Under each end of a line-following cart sits a magnetic sensor bar that reads tape on the floor. Design what holds it; 400 are needed a year.

Heights are from the floor, distances outward from the bar's outer face.
- Bar: 110 wide, 45 high, 130 g, its sensing face at 26. It has two M4 threads in its outer face, 80 apart, at height 62.
- Its height must be adjustable by at least 3 mm each way, from outside the bar.
- Support: a level 3 mm steel rib, its underside at 33, reaching from 7.5 to 30 mm outward. It can take threaded inserts.
- Overhead there is sheet metal at height 79.5.
- At 30 mm outward a steel wall rises from the rib to that sheet.
- Nothing may hang lower than the sensing face.
- The bar measures weak fields, so the holder mustn't distort them.
- Load: the bar's weight and jolts from door sills. Indoors, dry.

Steel next to the bar would draw the tape's field aside, so the holder is aluminium: 2 mm 5052-H32, which bends without cracking at an inside radius of 2 mm. It is laser cut, bent once and tumbled. The bar weighs only 130 g, so 2 mm is ample.

The shape is an angle, 100 mm wide. Its 25 mm foot lies under the rib and takes two screws from below, 50 mm apart. The foot's underside is at 31 mm, above the sensing face.

The leg rises through the 7.5 mm gap between bar and rib, flat against the bar, and ends at 75 mm, clear of the sheet above. Two upright slots, 12 x 4.5 mm and 80 mm apart, take the bar's M4 screws. They give 3.75 mm of height each way. The wall outside keeps a driver from these screws while the holder is in place. To set the height, take out the foot's two screws from below and bring holder and bar down together.

CAD program (CadQuery, mm):

```python
"""Tape bracket. Non-magnetic angle; the origin is on the leg's face that lies against the bar, level with the underside of the rib, 33 above the floor; y points outward. The slots set the bar's height."""

import cadquery as cq

FLOOR_GAP = 33
ALU = 2
CLEAR = {3: 3.4, 4: 4.5, 5: 5.5, 6: 6.6, 8: 9}  # clearance holes, ISO 273 medium
TAPE_BAR = (110, 17, 45)
TAPE_Y = 300
TAPE_SCREWS = 80
TAPE_SCREW_Z = 62
TAPE_BRACKET, TAPE_SLOT, TAPE_FOOT_SCREWS, TAPE_FOOT_Y = (100, 25, 44), 12, 50, 325

TAPE_FEET = [k * TAPE_FOOT_SCREWS / 2 for k in (-1, 1)]

width, foot, leg = TAPE_BRACKET

# a sheet that is bent square, with an inside radius of one thickness
bracket = (
    cq.Workplane("YZ")
    .polyline([(0, leg - ALU), (0, -ALU), (foot, -ALU), (foot, 0), (ALU, 0), (ALU, leg - ALU)])
    .close()
    .extrude(width / 2, both=True)
    .edges(cq.selectors.NearestToPointSelector((0, ALU, 0)))
    .fillet(ALU)
    .edges(cq.selectors.NearestToPointSelector((0, 0, -ALU)))
    .fillet(2 * ALU)
)

slots = (
    cq.Workplane("XZ")
    .pushPoints([(k * TAPE_SCREWS / 2, TAPE_SCREW_Z - FLOOR_GAP) for k in (-1, 1)])
    .slot2D(TAPE_SLOT, CLEAR[4], 90)
    .extrude(-ALU)
)
holes = (
    cq.Workplane("XY")
    .pushPoints([(x, TAPE_FOOT_Y - TAPE_Y - TAPE_BAR[1] / 2) for x in TAPE_FEET])
    .circle(CLEAR[4] / 2)
    .extrude(-ALU)
)

result = bracket.cut(slots).cut(holes)
```
